Design the piston of a double-acting cylinder, 16 mm bore, 10 bar, 0.8 m/s. Positions are in mm from its rear face, forwards positive.

- Buffer rings meet its end faces, at 0 and 11, on a band from 12.5 to 15.4 diameter, with up to 700 N.
- It carries a two-way seal 16x9x2.1, for a groove 2.5 wide, and a slit guide ring 16x14x3.
- A brittle ring magnet 12x8x3 and its retainer, 12.05 across and 4.5 long, enter from the front and end flush at 11.
- The rod's shoulder bears on the retainer at 11. Its M5 thread reaches back to -1.5 and is tightened to 1.5 N m.
- No air may leak from one side to the other.
- Behind the rear face there is a free recess, 10 diameter, to -6.4 at full buffer travel.
- 5,000 a year.

A steel piston would sit round the magnet and draw its field away from any switch outside, so I use aluminium 6061-T6. It is turned, with grooves, pocket and thread cut in one chucking so that they run true.

The body is 15.7 mm, and only the seal and guide ring touch the bore. The seal groove starts 2.4 mm from the rear face. That land takes the buffer's 700 N at about 65 MPa in bending. The guide ring lies over the magnet pocket, with 0.95 mm of wall between groove and pocket.

The thread needs more length than the 11 mm body has. A 9 mm hub therefore runs 6.2 mm back into the free recess. The M5 hole is blind and ends about 0.8 mm short of the hub's end, so no air can pass along the thread. Two flats, 8 mm apart, hold the hub while the rod is tightened.

The part in CadQuery (millimetres):

```python
"""Piston. z = 0 is the rear face."""

from math import radians, tan
import cadquery as cq

BORE, STROKE = 16, 40
M5 = 5
M5_CORE = 4.2
M5_SINK = 5.5
DRILL_POINT = 118
EDGE = 0.3
HOUSING_L = 78
CAP_DEPTH = 9.5  # from each end of the cylinder's housing to the inner face of the cap that closes it
BUMPER_H = 4
PISTON_D = BORE - 0.3
PISTON_L = HOUSING_L - 2 * (CAP_DEPTH + BUMPER_H) - STROKE
HUB_D, HUB_L, HUB_FLATS = 9, 6.2, 8
PISTON_THREAD, PISTON_DRILLED = 9.3, 10.6  # blind, so that no air passes the seal by the thread
PISTON_GROOVE_D, PISTON_GROOVE_W, PISTON_GROOVE_AT = 9, 2.5, 2.4  # for a Z-profile piston seal 16 x 9 x 2.1; the land behind it strikes the bumper
WEAR_GROOVE_D, WEAR_GROOVE_W, WEAR_GROOVE_AT = 14, 3.15, 6.5
POCKET_D, POCKET_DEPTH = 12.1, 4.5


def point(d):
    """Length of a drill's point."""
    return d / 2 / tan(radians(DRILL_POINT / 2))


def half_section(*corners):
    """A half section about Z, from corners (diameter, z)."""
    return cq.Workplane("XZ").polyline([(d / 2, z) for d, z in corners]).close()


def band(inside, outside, z, width):
    """The half section of a ring or groove."""
    return half_section((inside, z), (outside, z), (outside, z + width), (inside, z + width))


def cutter(*corners):
    """What a hole takes away under a face at z = 0, from corners (diameter, depth)."""
    last_d, last_depth = corners[-1]
    flat_floor = [(0, -last_depth)] if last_d else []
    return half_section((0, 0), *[(d, -depth) for d, depth in corners], *flat_floor).revolve()


def tapped(thread, drilled):
    """A blind, countersunk M5 hole."""
    return cutter((M5_SINK, 0), (M5, (M5_SINK - M5) / 2), (M5, thread), (M5_CORE, thread), (M5_CORE, drilled), (0, drilled + point(M5_CORE)))


def seat(d, depth):
    """A flat-bottomed seat with a chamfered mouth."""
    return cutter((d + 2 * EDGE, 0), (d, EDGE), (d, depth))


pocket, hole = seat(POCKET_D, POCKET_DEPTH), tapped(PISTON_THREAD, PISTON_DRILLED)

# Spanner flats
flats = (
    cq.Workplane("XY", origin=(0, 0, -HUB_L / 2))
    .pushPoints([(i * (HUB_FLATS + HUB_D) / 2, 0) for i in (-1, 1)])
    .box(HUB_D, HUB_D, HUB_L)
)

piston = (
    half_section((0, -HUB_L), (HUB_D - 2 * EDGE, -HUB_L), (HUB_D, EDGE - HUB_L), (HUB_D, 0), (PISTON_D - 2 * EDGE, 0), (PISTON_D, EDGE),
                 (PISTON_D, PISTON_L - EDGE), (PISTON_D - 2 * EDGE, PISTON_L), (0, PISTON_L))
    .revolve()
    .cut(band(PISTON_GROOVE_D, BORE, PISTON_GROOVE_AT, PISTON_GROOVE_W).revolve())
    .cut(band(WEAR_GROOVE_D, BORE, WEAR_GROOVE_AT, WEAR_GROOVE_W).revolve())
    .cut(pocket.translate((0, 0, PISTON_L)))
    .cut(hole.translate((0, 0, PISTON_L - POCKET_DEPTH)))
    .cut(flats)
)

result = piston
```
